In the water-driven timer of a pool cleaner, the last gear must turn once in 12 s and step a six-slot Geneva wheel each time, then lock it. It runs on a 3 mm stainless pin, wet and without grease. An 11-tooth pinion drives it: module 0.8, 20°, profile shift +0.35, 23.2 mm away. The stage is 47:11. Heights count from the end of the pinion on which the gear's hub rests. The driving pinion reaches from -1.3 to 4.2 mm, with a larger gear right below it. The Geneva wheel shares the driving pinion's axis and lies from 4.8 to 7.8 mm. Its radius is 20.1 mm, its slots are 3.9 mm wide and its locking hollows have a radius of 7.95 mm. A lid closes the room at 8.4 mm. A jam can stall the gear at 0.9 N m. Yearly need: 150,000.

Running wet on steel without grease calls for acetal, and teeth, crank and lock come out of one mould as one piece.

The 47 teeth have a shift of -0.35, which balances the pinion's. Stalled, 0.9 N m at a pitch radius of 18.8 mm is 48 N on a tooth. To keep that near 37 MPa the face is 5 mm wide, so the wheel hangs 0.8 mm below its own hub and still clears the gear underneath by 0.5 mm.

The crank pin stands at 23.2 x sin 30° = 11.6 mm and is 3.6 mm thick. In mid-step it sees 78 N, about 36 MPa in bending. A valve that jams right at the start of a step would load it far more and could break it.

A ring of 7.8 mm radius fits the locking hollows with 0.15 mm of play and is cut away where the Geneva wheel swings past. The gate sits in a hollow under the wheel, where its stub touches nothing.

The model, in build123d:

```python
"""Output gear. It carries the crank pin, toward +x, and the ring that locks the Geneva wheel between steps; z = 0 is the foot of its hub."""

import math
from build123d import *

DRAFT = 1.0
MODULE, PINION, WHEEL, SHIFT, BACKLASH = 0.8, 11, 47, 0.35, 0.14
GEAR_CENTRES = MODULE * (PINION + WHEEL) / 2
SIDE_PIN = (GEAR_CENTRES, 0)
GEAR_STEP = 4.3
OUTPUT_FACE = 5
GEAR_BORE = 3.2
GEAR_HUB = 6.4
GEAR_WELL, GEAR_WELL_RADIUS, GATE_AT, GATE_D = 1, 15, (9, 0), 2  # the gate's stub stands in the hollow under each wheel, clear of the pinion on which the hub bears
GENEVA_SLOTS = 6
GENEVA_FACE = 3
CRANK_PIN = 3.6
LOCK_RADIUS = 7.8
CRANK_RADIUS, GENEVA_RADIUS = GEAR_CENTRES * math.sin(math.pi / GENEVA_SLOTS), GEAR_CENTRES * math.cos(math.pi / GENEVA_SLOTS)


def tan(degrees):
    return math.tan(math.radians(degrees))


def polar(radius, degrees, centre=(0, 0)):
    return (centre[0] + radius * math.cos(math.radians(degrees)), centre[1] + radius * math.sin(math.radians(degrees)))


def outline(corners, radius=0.0, grow=0.0, z=0.0):
    """A polygon (counter-clockwise) with rounded corners, moved outward by grow."""
    points = [Vector(*c[:2], z) for c in corners]
    radii = radius if isinstance(radius, (tuple, list)) else [radius] * len(points)
    bends = []
    for before, at, after, r in zip([points[-1], *points], points, [*points[1:], points[0]], radii):
        come, go = (at - before).normalized(), (after - at).normalized()
        turn = math.atan2(come.cross(go).Z, come.dot(go))
        out = Vector((come + go).Y, -(come + go).X).normalized()
        at += out * (grow / math.cos(turn / 2))
        r = r and max(r + math.copysign(1, turn) * grow, 0.3)
        back = r * abs(math.tan(turn / 2))
        bends.append((at - come * back, at - out * math.copysign(r / math.cos(turn / 2) - r, turn), at + go * back) if r else (at,))
    edges = []
    for bend, following in zip(bends, [*bends[1:], bends[0]]):
        edges += [Edge.make_three_point_arc(*bend)] if len(bend) > 1 else []
        edges.append(Edge.make_line(bend[-1], following[0]))
    return Wire(edges)


def section(profile, radius=0.0):
    """A sketch of (radius, z) corners, to be revolved about z."""
    return Face(Plane.XZ * outline(profile, radius))


def turned(profile, at=(0, 0), radius=0.0):
    return Pos(*at) * Solid.revolve(section(profile, radius), 360, Axis.Z)


def peg(d, z0, z1, at=(0, 0), draft=DRAFT):
    """A round of diameter d at z0 that narrows toward z1."""
    return turned([(0, z0), (d / 2, z0), (d / 2 - abs(z1 - z0) * tan(draft), z1), (0, z1)], at)


def teeth(count, shift, thinning):
    """The sketch of a 20 degree involute gear."""
    pitch, pressure = MODULE * count / 2, math.radians(20)
    base, root, tip = pitch * math.cos(pressure), pitch - MODULE * (1.25 - shift), pitch + MODULE * (0.92 + shift if shift > 0 else 1.1 + shift)
    involute = lambda a: math.tan(a) - a
    half = lambda r: math.degrees((MODULE * (math.pi / 2 + 2 * shift * math.tan(pressure)) - thinning) / (2 * pitch) + involute(pressure) - involute(math.acos(min(base / r, 1))))
    radii = [root, *(base + (tip - base) * f for f in (0.1, 0.4, 0.7, 1))]
    edges = []
    for k in range(count):
        middle = 360 * k / count
        up, down = ([polar(r, middle + side * half(r)) for r in radii] for side in (-1, 1))
        edges += [Edge.make_spline([Vector(p) for p in up]), Edge.make_line(up[-1], down[-1]), Edge.make_spline([Vector(p) for p in down[::-1]]), Edge.make_line(down[0], polar(root, middle + 360 / count - half(root)))]
    return Face(Wire(edges))


def gear_well():
    """The hollow under a wheel, round its hub."""
    return turned([(GEAR_HUB / 2, 0), (GEAR_WELL_RADIUS, 0), (GEAR_WELL_RADIUS - 0.4, GEAR_WELL), (GEAR_HUB / 2 + 0.2, GEAR_WELL)])


top = GEAR_STEP - 0.1
foot, crest = top - OUTPUT_FACE, top + 0.7 + GENEVA_FACE
with BuildPart() as gear:
    extrude(Pos(0, 0, foot) * teeth(WHEEL, -SHIFT, BACKLASH), OUTPUT_FACE, (0, 0, 1))
    add([gear_well(), peg(2 * GEAR_WELL_RADIUS, 0, foot - 0.1, draft=-20)], mode=Mode.SUBTRACT)
    add(peg(GATE_D, GEAR_WELL, foot, GATE_AT))
    with BuildSketch(Plane.XY.offset(top)):
        Circle(LOCK_RADIUS)
        Circle(LOCK_RADIUS - 2, mode=Mode.SUBTRACT)
        with Locations(SIDE_PIN):
            Circle(GENEVA_RADIUS + 0.4, mode=Mode.SUBTRACT)
        Circle(GEAR_CENTRES - GENEVA_RADIUS - 0.4)
        with Locations((CRANK_RADIUS, 0)):
            Circle(CRANK_PIN / 2)
    extrude(amount=crest - top)
    Hole(GEAR_BORE / 2, 20)

result = gear.part
```
